Service shops change the battery of a robot vacuum from below. The bay needs a door in the robot's belly.

- Seat: a recess 43.4 x 98.4 mm, 2 mm deep, with 3 mm corners.
- Screws: two of 2.9 mm, with heads 5.5 mm across and 2.4 mm high. They stand 7 mm behind the recess's centre and 42.5 mm to each side. Round each, a cup 10.2 mm wide goes 2.6 mm deeper than the recess.
- The lithium-ion pack, 195 g, rests on the door between the screws, and soft foam above presses it down with an estimated 3 N. The door must not feed a flame.
- Door sills scrape along the belly, so nothing may stand out.
- One per robot, 100,000 a year.

A door beside lithium cells should put itself out, hence ABS of V0 grade, moulded as a plate of 43 x 98 x 2 mm. It lies flush in the recess with 0.2 mm of room all round.

The pack hardly loads it: 1.9 N of weight and 3 N from the foam, spread over 85 mm between the screws, give 4.9 x 85 / 8 = 52 N·mm, or 1.8 MPa in the 43 x 2 mm section. No ribs are needed, and the inside stays flat for the pack.

The screw heads are the harder question, since 2.4 mm of head cannot sink into a 2 mm plate. Two bosses, 9.8 mm across, rise 2.6 mm into the cups. The heads sit in counterbores 2.6 mm deep, sunk 0.2 mm behind the belly's face, and 2 mm of plastic remains under each.

CAD program (FreeCAD, mm):

```python
"""Battery door, as it sits in the robot. x is forward and y left from the recess's centre; z is up from the floor that the robot stands on, so the belly's face is at z = 12."""

import FreeCAD as App
import Part
from FreeCAD import Vector

CLEAR = 3.2
BELLY = 12.0
FLOOR = 14.0
DOOR_L, DOOR_W, DOOR_SCREWS = 43.0, 98.0, [(-7, 42.5), (-7, -42.5)]


def centred(length, width, z0, z1, r):
    """A plate centred on the z axis, with its upright edges rounded."""
    plate = Part.makeBox(length, width, z1 - z0, Vector(-length / 2, -width / 2, z0))
    upright = [e for e in plate.Edges if e.BoundBox.ZLength > (z1 - z0) / 2]
    return plate.makeFillet(r, upright)


def discs(d, points, z0, z1):
    """Upright cylinders of diameter d, from z0 to z1."""
    return [Part.makeCylinder(d / 2, z1 - z0, Vector(x, y, z0)) for x, y in points]


door = centred(DOOR_L, DOOR_W, BELLY, FLOOR, r=3)
door = door.multiFuse(discs(9.8, DOOR_SCREWS, FLOOR, FLOOR + 2.6)).removeSplitter()
door = door.cut(discs(6.2, DOOR_SCREWS, BELLY, FLOOR + 0.6))
door = door.cut(discs(CLEAR, DOOR_SCREWS, BELLY, FLOOR + 2.6))

result = door.removeSplitter()
Part.show(result)
```
